Two bearings hold a ball screw against thrust in an aluminium housing. Something must clamp their outer rings against the housing's shoulder.

Datum: the shaft's axis, and x from the bearing wall's face, positive into the seat.

- Seat: 22 mm bore. The outer ring's face is nominally at x 1.0, but a matched pair may be up to 0.5 mm narrower.
- Four M3 × 16 screws come through the wall from the bearing side, at y ±14, z ±7, with their tips at x −3.7.
- A locknut, 16.2 mm across its corners, turns inside this part.
- The bay in front of the wall is 45 wide and 11.5 long, with its floor 13.5 below the axis. The part enters from above.
- Thrust: 590 N either way.
- 1,500 a year.

The clamp must reach the ring even when the pair is 0.5 mm narrow. The plate therefore stands 0.8 mm off the wall, and a spigot 1.8 mm long enters the seat. Whatever the pair's width, the rings stop it before the wall does.

The price is that the screws bend the plate across that gap. This calls for steel, C45, and for only 0.35 N m on each screw. Four screws still give about 4 × 0.35 / (0.2 × 0.003) = 2.3 kN, against 590 N of thrust.

The spigot is 21.9 mm in diameter for the 22 mm seat. Its 17.5 mm bore clears the locknut's corners by 0.65 mm.

The plate is a 38 mm disc cut to 26 mm high, which clears the bay's floor by 0.5 mm. It is 3.1 mm thick and threaded right through. Spigot, bore and threads are milled in one holding, so they stay true to each other.

The part in CadQuery (millimetres):

```python
"""Bearing retainer. Here x is 0 on the plate's face toward the wall, which is x -0.8 in the brief; the spigot points to +x."""

import cadquery as cq

LEAD_IN = 0.4  # chamfer round the spigot's tip
RETAINER_D, RETAINER_FLATS, RETAINER_T, RETAINER_BORE, SPIGOT_L, SPIGOT_D = 38, 26, 3.1, 17.5, 1.8, 21.9
RETAINER_HOLES = [(i * 14, j * 7) for i in (-1, 1) for j in (-1, 1)]

flats = cq.Workplane("YZ").rect(2 * RETAINER_D, RETAINER_FLATS).extrude(-RETAINER_T)
plate = cq.Workplane("YZ").circle(RETAINER_D / 2).extrude(-RETAINER_T).intersect(flats)
spigot = cq.Workplane("YZ").circle(SPIGOT_D / 2).extrude(SPIGOT_L).faces(">X").edges().chamfer(LEAD_IN)

retainer = (
    plate.union(spigot)
    .faces(">X")
    .workplane(origin=(0, 0, 0))
    .hole(RETAINER_BORE)
    .faces(">X")
    .workplane(origin=(0, 0, 0))
    .pushPoints(RETAINER_HOLES)
    .hole(3)
)

result = retainer
```
